Over a sealed 96-well sample plate lies a heated aluminium plate at 110 °C, 116 x 102 mm with corners of 8 mm radius, with a foil heater on its upper face. This part covers the foil, keeps its heat from the steel scanner frame above and helps to press the stack down with up to 120 N. Between foil and frame there are 9.4 mm, of which at least 2 mm must stay as air. Light passes through 96 openings of 4.5 mm at 9 mm pitch, 12 by 8 about the centre, and nothing near its path may fluoresce. M3 screws run through the stack at x = ±50, y = ±45 from the centre, and the heater's 3 mm lead comes up at x = -36, y = 45. The yearly need is 1,500.

The layer must insulate and stay stiff at 110 °C, which suits phenolic laminate. It is milled from sheet, since it is a flat piece with a hundred holes.

At 6.4 mm thick it leaves 3 mm of air under the frame, bridged by the screws and their spacers. With a conductivity of about 0.25 W/mK and some 0.0102 m² of solid area, it passes about 0.4 W per kelvin.

The outline repeats the heated plate, 116 x 102 mm with 8 mm corners, so the foil is covered to its edge. The 96 eyes are 4.5 mm, as wide as the light's path, and leave 4.5 mm between neighbours. Four 3.4 mm holes pass the screws. A 7 mm hole lets the lead rise straight from the foil.

Bare laminate can fluoresce, so the whole piece is painted matt black, the walls of the eyes too.

CAD program (FreeCAD, mm):

```python
"""Backing plate. Painted matt black, eyes too, so that the laminate does not fluoresce."""

import FreeCAD as App
import Part
from FreeCAD import Vector

PITCH, COLUMNS, ROWS = 9, 12, 8
BACKING_T = 6.4
PRESS_PLATE = (116, 102)
EYE_D = 4.5
HEATER_LEAD = (-36, 45)
HEATER_LEAD_D = 7


def grid(dx, dy, nx=2, ny=2, at=(0, 0)):
    return [(at[0] + (i - (nx - 1) / 2) * dx, at[1] + (j - (ny - 1) / 2) * dy) for i in range(nx) for j in range(ny)]


WELLS = grid(PITCH, PITCH, COLUMNS, ROWS)
PRESS_SCREWS = grid(100, 90)


def holes(*sizes, depth):
    """Round holes both ways from the XY plane, as (diameter, places)."""
    return [Part.makeCylinder(d / 2, 2 * depth, Vector(x, y, -depth)) for d, places in sizes for x, y in places]


def eyed_plate(thickness, eye=EYE_D):
    """A layer of the heated lid, with an eye over each well."""
    width, height = PRESS_PLATE
    plate = Part.makeBox(width, height, thickness, Vector(-width / 2, -height / 2, 0))
    corners = [e for e in plate.Edges if e.BoundBox.ZLength > thickness / 2]
    plate = plate.makeFillet(8, corners)
    return plate.cut(holes((eye, WELLS), (3.4, PRESS_SCREWS), depth=thickness))


plate = eyed_plate(BACKING_T)
plate = plate.cut(holes((HEATER_LEAD_D, [HEATER_LEAD]), depth=BACKING_T))

result = plate
Part.show(result)
```
